- Job: ties the two side walls of a benchtop robot's base together and carries two table drives.
- Datum: middle of the bar's length, x along it.
- Side walls: inner faces at x = ±315. Each has two holes for M6 screws, 19 mm apart on a level line, with a 6 mm dowel hole midway. That line is 12.5 mm below the undersides of the beds.
- Table beds: they lie on top, centred at x = ±138. Each has holes for M5 screws 52.5 mm either side of its centre and a 6 mm dowel hole 20 mm to the left of it.
- Load: 170 N down at each bed centre. Up to 1 mm of sag is harmless.
- Room: 26 mm down from the beds to the cables, 36 mm front to back.
- Dry, indoors; 600 a year.

The bar must set the base's width, place both beds and stay within 1 mm of sag. I take 30 x 25 mm flat bar in aluminium 6061, milled to 630 mm and anodised.

With hinged ends, two loads of 170 N bend it 0.5 mm (I = 30 x 25³ / 12 = 39,000 mm⁴). The moment is 170 x 177 = 30 N m. At the dowel holes, where 24 mm of width is left, that is 12 MPa, so stiffness decides the section.

Each end has two M6 threads 15 mm deep with a 5.98 mm dowel hole between them, 10 mm deep. The top has four M5 threads, 14 mm deep, and two 5.98 mm dowel holes right through. The dowels press into the bar and slip into the neighbours, and so place sides and beds. But one dowel at each end leaves the bar free to turn about its length: M6 screws in 6.6 mm holes have 0.3 mm of play, 9.5 mm from the dowel, which lets it tip 1.8° either way. So the M6 screws stay finger-tight until the beds are bolted down and have drawn the bar's top flat against them.

The model, in FreeCAD:

```python
"""Cross bar."""

import FreeCAD as App
import Part
from FreeCAD import Vector

HALF = 340                        # half the width of the base
SIDE_W = 25
INNER = HALF - SIDE_W
BAR_W = 30
BAR_H = 25
BAR_SCREWS = (-9.5, 9.5)  # with a dowel between them
DOWEL_L = 20
DOWEL_TIGHT = 5.98
TABLE_X = 138
BED_BOLT_V = 52.5
BED_DOWEL_V = 20
PITCH = {3: 0.5, 4: 0.7, 5: 0.8, 6: 1, 8: 1.25}
CORE = {3: 2.5, 4: 3.3, 5: 4.2, 6: 5, 8: 6.8}
UP = Vector(0, 0, 1)


def drill(shape, points, way, d, depth):
    """Holes from points on a face that looks that way."""
    for p in points:
        shape = shape.cut(Part.makeCylinder(d / 2, depth, p, -way))
    return shape


def tap(shape, points, way, m, depth):
    shape = drill(shape, points, way, m, depth)
    return drill(shape, points, way, CORE[m], depth + 3 * PITCH[m])


def blind_holes(shape, points, way, d, depth):
    """With the drill's point below that depth."""
    shape = drill(shape, points, way, d, depth)
    for p in points:
        shape = shape.cut(Part.makeCone(0.47 * d, 0, 0.28 * d, p - way * depth, -way))
    return shape


bar = Part.makeBox(2 * INNER, BAR_W, BAR_H, Vector(-INNER, -BAR_W / 2, -BAR_H / 2))
for s in (-1, 1):
    out = Vector(s, 0, 0)
    bar = tap(bar, [Vector(s * INNER, y, 0) for y in BAR_SCREWS], out, 6, 15)
    bar = tap(bar, [Vector(s * TABLE_X + v, 0, BAR_H / 2) for v in (-BED_BOLT_V, BED_BOLT_V)], UP, 5, 14)
    bar = blind_holes(bar, [Vector(s * INNER, 0, 0)], out, DOWEL_TIGHT, DOWEL_L / 2)
    bar = drill(bar, [Vector(s * TABLE_X - BED_DOWEL_V, 0, BAR_H / 2)], UP, DOWEL_TIGHT, BAR_H)

result = bar
Part.show(result)
```
